Design the tyre for a 50 kg indoor robot that steers by skidding its four wheels. There are 20 tyres a year, so only a simple tool is justified.

- Rolling diameter: 300 mm.
- The wheel is a flat disc of 290 mm diameter and, facing it, a flat ring 290 mm outside and 254 mm inside.
- Eight metal sleeves, 10 mm outside and 24 mm long, stand between the two on a 272 mm circle. The bolts through them pull disc and ring tight on the sleeves.
- Wheel load up to 200 N, side force up to 160 N when the robot turns on the spot.
- Drive torque up to 36 N m. The tyre must not creep round the wheel.
- Smooth floors and door sills. Worn tyres are changed in the lab without glue.

With flat plates on both sides and no glue, the tyre can be held by squeezing. I make it a solid rubber ring, 25 mm wide in a 24 mm gap, so the bolts press it by 1 mm and then stop on the sleeves. It can't be crushed by overtightening.

Eight holes take the sleeves, which also carry the drive: 36 N m at 136 mm radius is 265 N, or 33 N a sleeve. The holes are 9.7 mm, so the rubber grips the 10 mm sleeves. A bore of 250 mm leaves 6 mm of rubber inside the holes, and 9 mm remain outside them. The tread stands 5 mm proud of the plates.

The ring is pressed from a weighed charge in a two-part mould. The parting line runs round the middle of the width, and outside and bore each taper from there by 0.6 mm on diameter, so the tyre comes out. The tread's edges have 2 mm chamfers.

CAD program (CadQuery, mm):

```python
"""Tyre."""

import math

import cadquery as cq

WHEEL_D, TYRE_W, TYRE_BORE = 300, 25, 250
SLEEVE_D = 10
RIM_PCD = 272
RIM_BOLTS = 8

mid, draft = TYRE_W / 2, 0.6
bore_r, tread_r = (TYRE_BORE + draft) / 2, (WHEEL_D - draft) / 2
chamfer = 2
slope = math.atan2(draft / 2, mid)
chamfer_r = tread_r + chamfer * math.sin(slope)
chamfer_z = chamfer * math.cos(slope)

tyre = (
    cq.Workplane("XZ")
    .polyline([
        (bore_r, 0),
        (tread_r - chamfer, 0),
        (chamfer_r, chamfer_z),
        (WHEEL_D / 2, mid),
        (chamfer_r, TYRE_W - chamfer_z),
        (tread_r - chamfer, TYRE_W),
        (bore_r, TYRE_W),
        (TYRE_BORE / 2, mid),
    ])
    .close()
    .revolve(360, (0, 0, 0), (0, 1, 0))
    .faces(">Z")
    .workplane(origin=(0, 0, TYRE_W))
    .polarArray(RIM_PCD / 2, 0, 360, RIM_BOLTS)
    .hole(SLEEVE_D - 0.3)
)

result = tyre
```
